2,400 posts a year, eight to an aircraft: they hang a drone's battery tray 80 mm below its centre plate. Both plates are 1.9 mm thick, and an M3 × 8 screw comes through each into the post's end.

Measured from the tray's centreline, the posts stand at 38 mm to each side. The battery's flanks are at 34 mm, and it slides in lengthwise between the rows. A cloth strap, 20 mm wide, is drawn round the four corner posts, so they must not cut it.

Tray, battery and camera weigh about 1.5 kg. At full thrust the aircraft pulls 3.6 times gravity, which is 53 N in all, or 7 N a post. The posts must be equal in length, or the tray will twist.

A pull of 7 N is nothing for a metal rod, so the thread and the battery set the diameter. The battery's flank is 4 mm from the post's axis, so anything from 8 mm up would foul it. I choose 5 mm: it leaves 1.5 mm beside the battery and 1 mm of wall round an M3 thread.

The post is bright 6061-T6 bar, faced and tapped at both ends. The drawn surface is not turned, only anodised; it is plain and round, which suits the strap. At 2,400 a year every extra cut counts, so there is no waist or collar.

Facing sets the length of 80 mm and keeps all eight equal. Each thread is 8 mm deep. The screw reaches in 6.1 mm, so it clamps the plate before it bottoms. A 0.3 mm chamfer takes the edge off each end.

The model, in OpenSCAD:

```openscad
// Tray post.

$fn = 96;
eps = 0.01;

EDGE = 0.3;         // lead-in chamfer
PITCH = 0.5;        // M3
POST_D = 5;
POST_TAP = 8;
TRAY_DROP = 80;

// A blind hole up from the origin that ends in the drill's point.
module drilled(d, depth, thread_d, thread_depth) {
    point = d / 2 / tan(59);
    rotate_extrude()
        polygon([
            [0, -eps],
            [thread_d / 2, -eps],
            [thread_d / 2, thread_depth],
            [d / 2, thread_depth],
            [d / 2, depth],
            [0, depth + point]
        ]);
}

module tapped(d, depth) {
    drilled(d - PITCH, depth + 1.5, d, depth);
}

module plain(d, length) {
    r = d / 2;
    rotate_extrude()
        polygon([
            [0, 0],
            [r - EDGE, 0],
            [r, EDGE],
            [r, length - EDGE],
            [r - EDGE, length],
            [0, length]
        ]);
}

difference() {
    plain(POST_D, TRAY_DROP);
    translate([0, 0, TRAY_DROP])
        mirror([0, 0, 1])
            tapped(3, POST_TAP);
    tapped(3, POST_TAP);
}
```
